- In a micro servo this shaft joins the output gear to the potentiometer, and is the output's lower bearing.
- Heights are from the top of the case's deck, on which it must stand. It turns in the deck's bore of 1.23 mm, from -1 to 0.
- Potentiometer's rotor: a D-shaped hole, 1.19 mm across with its flat 0.345 mm off the axis, from -1.2 to -4.6 mm.
- A free gear of 1.23 mm bore turns on the shaft. Its underside must be carried just below 1.3 mm.
- Another gear turns beside the shaft, from 0.25 to 1.05 mm. Its teeth come to 1.09 mm from the shaft's axis.
- Output gear: underside at 6.05 mm; its socket, 1.21 mm in bore, ends at 9.2 mm and rests on the shaft. From 7.6 mm it is D-shaped, 1.19 mm across, with crush ribs for a flat 0.35 mm off the axis. Both D's face the same way.
- The gears have only 0.15 mm of end play each.
- Side force at the deck: up to 15 N when the horn is forced.
- No lash between output and sensor.
- 500,000 a year.

Bending settles the material. Fifteen newtons at the middle of the deck's bore act 6.55 mm below the output gear, which makes 98 N mm. On a 1.2 mm shaft (0.17 mm³) that is about 580 MPa. Brass would stay bent. 304 stainless, extruded cold in the header, hardens as it is formed; a bend test has to confirm it.

Heading also raises the shoulder and forms the flats, without turning. The shoulder is 1.8 mm across, which clears the teeth beside it by 0.19 mm, and 1.25 mm high. It stands on the deck and carries the free gear 0.05 mm below its nominal place.

The lower flat lies 0.38 mm off the axis, 0.035 mm more than the rotor's, so it bites and leaves no lash. The upper flat lies at 0.35 mm, for the output's ribs.

The shaft is 13.6 mm long. Its tip and shoulder set both gears' end play, so each is held to ±0.06 mm. Chamfers at both ends lead it into its sockets.

CAD program (CadQuery, mm):

```python
"""Sensor shaft. It runs in the deck and stands on it by its shoulder, carries the free gear, and ties the potentiometer to the output
It is drawn from its lower end, at z = 0; the deck's top is at z = 4.4. Sizes that end in _z are heights above the servo's base."""

import cadquery as cq

deck_z = 16.4
deck_t = 1
lead_in = 0.15
pin_chamfer = 0.1
shaft_d = 1.2
shaft_flat = 0.35
upper_flat_l = 1.8
lower_flat = shaft_flat + 0.03  # it bites into the potentiometer's rotor, so that the thinnest shaft has no lash there
shaft_z, shaft_top_z, shoulder_d, shoulder_h = 12, 25.6, 1.8, 1.25
ceiling_z = deck_z - deck_t

length = shaft_top_z - shaft_z
shaft = cq.Workplane("XY").circle(shaft_d / 2).extrude(length).edges("%CIRCLE").chamfer(lead_in)
shoulder = cq.Workplane("XY").workplane(offset=deck_z - shaft_z).circle(shoulder_d / 2).extrude(shoulder_h)
shaft = shaft.union(shoulder)
for flat, start, end in ((lower_flat, shaft_z, ceiling_z), (shaft_flat, shaft_top_z - upper_flat_l, shaft_top_z)):
    shaft = shaft.cut(
        cq.Workplane("XY")
        .box(shaft_d, shaft_d, end - start, centered=(False, True, False))
        .translate((flat, 0, start - shaft_z))
    )
shaft = shaft.edges("|Y").edges("<Z or >Z").chamfer(pin_chamfer)

result = shaft
```
